Each arm of a quadcopter needs a root between two decks 27 mm apart. The arm is a carbon tube, 16 mm outside to h9 and 14 mm inside, midway between the decks. Along it from the frame's centre, its inner end is at 52 mm and an upright 3.05 mm hole crosses it at 83 mm. Both decks have M3 clearance holes at 52 mm, 7.4 mm either side of the arm; the lower one also has 3.2 mm holes on the arm's line at 38.5 and 58 mm. At 33 mm an M3 screw rises through the lower deck into a post, 6 mm across and 24 mm long, that hangs from the upper one. The motor lifts with 25 N at 261.6 mm. Three leads with 5 mm plugs come out of the tube towards the centre, where circuit boards reach out to 27 mm. The tube must be removable after a crash. Volume is 8,000 a year, outdoors.

At 8,000 a year a mould pays, and PA6-GF30 is stiff and light. The mould parts on the tube's axis, with a side core for the bore.

The block fills the 27 mm between the decks. A 3 mm toe under the post stretches its footing from 60 mm in to 28.5 mm, which brings the push on the upper deck down to about 25 x 233 / 31 = 190 N. Two 3.1 mm pips aim it, and four seats take heat-set M3 inserts.

A 20 mm collar grips the tube. An M3 screw through both closes a 1 mm slit on each side, and its nut is pressed in below. The bore is 16.1 mm, but its last 3 mm is a 15.9 mm land that holds the tube's end without play. Gussets above and below stiffen the collar's root.

A passage nearly as wide as the tube's bore leads the plugs out round the post. Coring leaves outer walls about 2 mm thick, but the block does not cool quite evenly: where the insert bosses are tied to the side walls it stays solid, about 5 mm thick. These spots cool last and can sink, so the moulder sets packing and cooling time by them.

The model, in CadQuery:

```python
"""Arm holder."""

from math import radians, tan
import cadquery as cq

GAP = 27  # clear height between the plates
M3_CLEAR = 3.4
HEAD_H = 1.65
INSERT_L, INSERT_LEAD_IN, INSERT_RELIEF, INSERT_FLOOR = 5, 0.3, 4, 1.3
INSERT_D = 4  # its knurl, 0.4 larger, melts into a seat of this size
TUBE_D = 16
TUBE_WALL = 1
TUBE_FROM = 52  # the tube reaches on into the block, between its screws
TUBE_BORE = TUBE_D - 2 * TUBE_WALL
ROOT_SCREW_R = 83
CROSS_HOLE_D = 3.05  # close on the collar screw, which clocks the motor face level
DRAFT, CORE_DRAFT = 1, 0.6
COLLAR_D, MOUTH_CHAMFER = 20, 1
BORE_D, LEAD_IN = 16.1, 0.4  # a slip fit, drawn shut along the slit
LAND_D, LAND_L, LAND_RAMP = 15.9, 3, 0.4  # the tube's end is pressed into this land, up to the shoulder
SLIT_W, SLIT_L, SLIT_END_R, SLIT_FLARE = 1, 20, 0.45, 0.5
SLIT_BEVEL = 0.3  # keeps the slit's inner edges off the tube, and gives the core's fins a root
UPPER_BOSS_Z, UPPER_BOSS_D, UPPER_BOSS_CHAMFER = 11.3, 8.8, 0.8
SEAT_Z, COUNTERBORE_D = 10.2, 6.1  # the screw's head is sunk to its dome in the upper boss
LOWER_BOSS_Z, LOWER_BOSS_D, BOSS_EDGE_R = 10.8, 9.6, 0.7
BOSS_FOOT_Z, BOSS_DRAFT, BOSS_BLEND_R = 6, 8, 0.5
NUT_SEAT_Z, NUT_POCKET_AF, NUT_LEAD_IN = 9.1, 5.45, 0.3  # the nut is pressed between two flats in the lower boss
SCREW_FLOAT = 0.4  # holes and nut pocket are this much longer along the arm, so that the tube seats on its shoulder
BLOCK_FROM, BLOCK_TO, BLOCK_W, BLOCK_CORNER_R = 36.4, 60, 27, 3
HOLDER_MOUTH_R = 91
ROOT_CHAMFER = 1.3
GUSSET_L, GUSSET_W = 11, 2.4
OVERLAP = 0.3  # collar and gussets reach this far into the drafted faces that they stand on
TOE_TIP, TOE_H, TOE_SCREW_R, TOE_EDGE_R = 28.5, 3, 33, 1
SEAM_W, SEAM_H = 0.3, 0.12  # the parting seam round block and collar
BLOCK_SCREW_R, BLOCK_SCREW_W = 52, 7.4
BLOCK_WALL, BLOCK_RIB, BLOCK_BOSS_D, BOSS_TIE_W, CORE_CORNER_R = 2.2, 1.8, 7.2, 4.8, 0.6
PIP_R, PIP_D, PIP_H, PIP_CHAMFER, PIP_PAD_D = (38.5, 58), 3.1, 2, 0.4, 3.8  # two pips aim the arm on the bottom plate
LEAD_WAY_D = TUBE_BORE  # the tube's bore runs on through the block, for three 16 AWG motor leads with their plugs
LEAD_BAY_R = 9.5  # the leads leave round the toe standoff
TOE_STANDOFF_L = GAP - TOE_H


def mirrored(half):
    """A closed outline from its right half."""
    return half + [(-x, y) for x, y in reversed(half) if x]


def turned_about_x(profile):
    return cq.Workplane("XY").polyline(profile).close().revolve(360, (0, 0, 0), (1, 0, 0))


def boss(x, way, z, d):
    high = z - BOSS_FOOT_Z
    cone = cq.Solid.makeCone(
        d / 2 + high * tan(radians(BOSS_DRAFT)),
        d / 2,
        high,
        cq.Vector(x, 0, way * BOSS_FOOT_Z),
        cq.Vector(0, 0, way),
    )
    return cq.Workplane(obj=cone)


def with_bosses(collar, x):
    """A collar with its two screw bosses, blended in at their feet."""
    upper = boss(x, 1, UPPER_BOSS_Z, UPPER_BOSS_D).edges(">Z").chamfer(UPPER_BOSS_CHAMFER)
    lower = boss(x, -1, LOWER_BOSS_Z, LOWER_BOSS_D).edges("<Z").fillet(BOSS_EDGE_R)
    return collar.union(upper).union(lower).edges("%BSPLINE").fillet(BOSS_BLEND_R)


def collar_screw_way(x):
    """The screw's hole, with the head's counterbore above and the nut's hexagon below."""
    hole = (
        cq.Workplane("XY", origin=(x, 0, 0))
        .slot2D(SCREW_FLOAT + CROSS_HOLE_D, CROSS_HOLE_D)
        .extrude(UPPER_BOSS_Z, both=True)
    )
    counterbore = cq.Workplane("XY", origin=(x, 0, SEAT_Z)).circle(COUNTERBORE_D / 2).extrude(HEAD_H)
    sections = []
    for z, grow in ((NUT_SEAT_Z, 0), (LOWER_BOSS_Z - NUT_LEAD_IN, 0), (LOWER_BOSS_Z, NUT_LEAD_IN)):
        flat = NUT_POCKET_AF / 2 + grow
        half_side, run = flat * tan(radians(30)), SCREW_FLOAT / 2
        hexagon = mirrored([(run + half_side, -flat), (run + 2 * half_side, 0), (run + half_side, flat)])
        sections.append(cq.Wire.makePolygon([cq.Vector(x + px, py, -z) for px, py in hexagon], close=True))
    return hole.union(counterbore).union(cq.Workplane(obj=cq.Solid.makeLoft(sections, True)))


def socket_room(mouth, shoulder):
    """Tube bore with its lead-in, land and stop shoulder, and the round-ended slit, flared at the mouth."""
    r = BORE_D / 2
    land, end, w = shoulder + LAND_L, mouth - SLIT_L, SLIT_W / 2
    bore = turned_about_x([(mouth, 0), (mouth, r + LEAD_IN), (mouth - LEAD_IN, r), (land + LAND_RAMP, r),
                           (land, LAND_D / 2), (shoulder, LAND_D / 2), (shoulder, 0)])
    edge = [(mouth, w + SLIT_FLARE), (mouth - SLIT_FLARE, w), (end, w)]
    slit = (
        cq.Workplane("XZ")
        .polyline(edge + [(x, -z) for x, z in reversed(edge)])
        .close()
        .extrude(COLLAR_D / 2 + 1, both=True)
        .edges("|Y and <X")
        .fillet(SLIT_END_R)
    )
    bevel = [(r - SLIT_BEVEL, w + 2 * SLIT_BEVEL), (r + SLIT_BEVEL, w)]
    bevels = (
        cq.Workplane("YZ", origin=(mouth, 0, 0))
        .polyline(mirrored([(y, -z) for y, z in bevel] + bevel[::-1]))
        .close()
        .extrude(-(SLIT_L - SLIT_W))
    )
    return bore.union(slit).union(bevels)


def lead_way():
    """The round passage from the tube's end to the toe."""
    start, r = BLOCK_FROM + BLOCK_WALL, LEAD_WAY_D / 2
    return turned_about_x([(start, 0), (start, r - (TUBE_FROM - start) * tan(radians(CORE_DRAFT))), (TUBE_FROM, r), (TUBE_FROM, 0)])


def holder_barrel(wall):
    """What the coring leaves round lead way and socket."""
    way, socket, step = LEAD_WAY_D / 2 + wall, BORE_D / 2 + wall, TUBE_FROM - wall
    return turned_about_x([(BLOCK_FROM, 0), (BLOCK_FROM, way), (step - wall, way), (step, socket), (BLOCK_TO, socket), (BLOCK_TO, 0)])


def holder_room():
    return socket_room(HOLDER_MOUTH_R, TUBE_FROM).union(lead_way())


def holder_plan():
    half, c = BLOCK_W / 2, BLOCK_CORNER_R
    return (
        cq.Workplane("XY")
        .moveTo(TOE_TIP + half, -half)
        .lineTo(BLOCK_TO - c, -half)
        .tangentArcPoint((c, c))
        .lineTo(BLOCK_TO, half - c)
        .tangentArcPoint((-c, c))
        .lineTo(TOE_TIP + half, half)
        .threePointArc((TOE_TIP, 0), (TOE_TIP + half, -half))
        .close()
    )


def holder_blank():
    """Block and toe at full height, drafted both ways from the parting line."""
    return holder_plan().extrude(GAP / 2, taper=DRAFT).mirror("XY", union=True)


def holder_step():
    """What is taken off above the toe."""
    lean, toe_z = TOE_STANDOFF_L * tan(radians(DRAFT)), TOE_H - GAP / 2
    bay = cq.Solid.makeCone(LEAD_BAY_R - lean, LEAD_BAY_R, TOE_STANDOFF_L, cq.Vector(TOE_SCREW_R, 0, toe_z), cq.Vector(0, 0, 1))
    return (
        cq.Workplane("XZ")
        .polyline([(TOE_TIP - 1, toe_z), (BLOCK_FROM, toe_z), (BLOCK_FROM + lean, GAP / 2), (TOE_TIP - 1, GAP / 2)])
        .close()
        .extrude(BLOCK_W, both=True)
        .union(cq.Workplane(obj=bay))
    )


def holder_block():
    """The block on its toe, with the edges round the toe standoff rounded."""
    toe_z = TOE_H - GAP / 2

    def round_standoff(edge):
        c = edge.Center()
        toe_rim = abs(c.z - toe_z) < 0.01 and c.x < TOE_SCREW_R
        upright = toe_z + 1 < c.z < GAP / 2 - 1 and abs(c.x - BLOCK_FROM) < 1
        return toe_rim or upright

    return holder_blank().cut(holder_step()).edges().filter(round_standoff).fillet(TOE_EDGE_R)


def holder_seam():
    """The parting seam, along the block's flanks and the collar."""
    along_collar = (
        cq.Workplane("XY", origin=(BLOCK_TO, 0, 0))
        .rect(2 * (HOLDER_MOUTH_R - SLIT_L + SLIT_W - BLOCK_TO), COLLAR_D)
        .offset2D(SEAM_H)
        .extrude(SEAM_W / 2, both=True)
    )
    toe = cq.Workplane("XY", origin=(TOE_SCREW_R, 0, 0))
    return (
        holder_plan()
        .offset2D(SEAM_H)
        .extrude(SEAM_W / 2, both=True)
        .union(along_collar)
        .cut(toe.circle(LEAD_BAY_R + BLOCK_WALL).extrude(SEAM_W, both=True))
        .cut(toe.box(2 * (BLOCK_FROM + BLOCK_WALL - TOE_SCREW_R), 2 * BLOCK_W, 2 * SEAM_W))
    )


def holder_pockets():
    # Coring from above and below, round the barrel, the spine and the insert bosses, which are tied to two walls
    back, front, side = BLOCK_FROM + BLOCK_WALL, BLOCK_TO - BLOCK_WALL, BLOCK_W / 2 - BLOCK_WALL
    plan = (
        cq.Sketch()
        .push([((back + front) / 2, 0)])
        .rect(front - back, 2 * side)
        .rect(front - back, BLOCK_RIB, mode="s")
        .push([(TOE_SCREW_R, 0)])
        .circle(LEAD_BAY_R + BLOCK_WALL, mode="s")
        .push([(BLOCK_SCREW_R, BLOCK_SCREW_W), (BLOCK_SCREW_R, -BLOCK_SCREW_W)])
        .circle(BLOCK_BOSS_D / 2, mode="s")
        .push([(BLOCK_SCREW_R, side), (BLOCK_SCREW_R, -side)])
        .rect(BOSS_TIE_W, 2 * (side - BLOCK_SCREW_W), mode="s")
        .push([(front, BLOCK_SCREW_W), (front, -BLOCK_SCREW_W)])
        .rect(2 * (front - BLOCK_SCREW_R), BLOCK_RIB, mode="s")
        .push([(PIP_R[1], 0)])
        .circle(PIP_PAD_D / 2, mode="s")
        .reset()
        .vertices()
        .fillet(CORE_CORNER_R)
        .reset()
    )
    return (
        cq.Workplane("XY", origin=(0, 0, -GAP / 2))
        .placeSketch(plan)
        .extrude((GAP - BLOCK_WALL) / 2, taper=CORE_DRAFT)
        .mirror("XY", union=True)
        .cut(holder_barrel(BLOCK_RIB))
    )


def insert_seats():
    # Each seat has a lead-in, and is cored on towards the barrel, for the melt and the screw's tip
    r = INSERT_D / 2
    return (
        cq.Workplane("XZ", origin=(BLOCK_SCREW_R, BLOCK_SCREW_W, GAP / 2))
        .polyline([(0, 0), (r + INSERT_LEAD_IN, 0), (r, -INSERT_LEAD_IN), (r, -INSERT_L), (r - 0.2, -INSERT_L),
                   (r - 0.25, -INSERT_L - INSERT_RELIEF), (0, -INSERT_L - INSERT_RELIEF)])
        .close()
        .revolve(360, (0, 0, 0), (0, 1, 0))
        .mirror("XZ", union=True)
        .mirror("XY", union=True)
        .cut(holder_barrel(INSERT_FLOOR))
    )


r, foot = COLLAR_D / 2, BLOCK_TO - OVERLAP
collar = turned_about_x([(foot, 0), (foot, r + ROOT_CHAMFER + OVERLAP), (BLOCK_TO + ROOT_CHAMFER, r),
                         (HOLDER_MOUTH_R - MOUTH_CHAMFER, r), (HOLDER_MOUTH_R, r - MOUTH_CHAMFER), (HOLDER_MOUTH_R, 0)])

# gussets above and below the collar
high, low = GAP / 2 - OVERLAP, r - OVERLAP
side_view = (
    cq.Workplane("XZ")
    .polyline([(foot - OVERLAP, high), (foot - OVERLAP, -high), (BLOCK_TO + GUSSET_L, -low), (BLOCK_TO + GUSSET_L, low)])
    .close()
    .extrude(GUSSET_W, both=True)
)
tip, root = GUSSET_W / 2, GUSSET_W / 2 + GAP / 2 * tan(radians(DRAFT))
end_view = (
    cq.Workplane("YZ", origin=(foot - 1, 0, 0))
    .polyline(mirrored([(tip, -GAP / 2), (root, 0), (tip, GAP / 2)]))
    .close()
    .extrude(GUSSET_L + 2)
)
gussets = side_view.intersect(end_view)

pips = (
    cq.Workplane("XY", origin=(0, 0, -GAP / 2))
    .pushPoints([(x, 0) for x in PIP_R])
    .circle(PIP_D / 2)
    .extrude(-PIP_H)
    .edges("<Z")
    .chamfer(PIP_CHAMFER)
)

holder = (
    holder_block()
    .union(with_bosses(collar, ROOT_SCREW_R))
    .union(holder_seam())
    .union(gussets)
    .cut(holder_room())
    .cut(collar_screw_way(ROOT_SCREW_R))
    .cut(holder_pockets())
    .cut(insert_seats())
    .union(pips)
    .cut(cq.Workplane("XY", origin=(TOE_SCREW_R, 0, 0)).circle(M3_CLEAR / 2).extrude(GAP, both=True))
)

result = holder
```
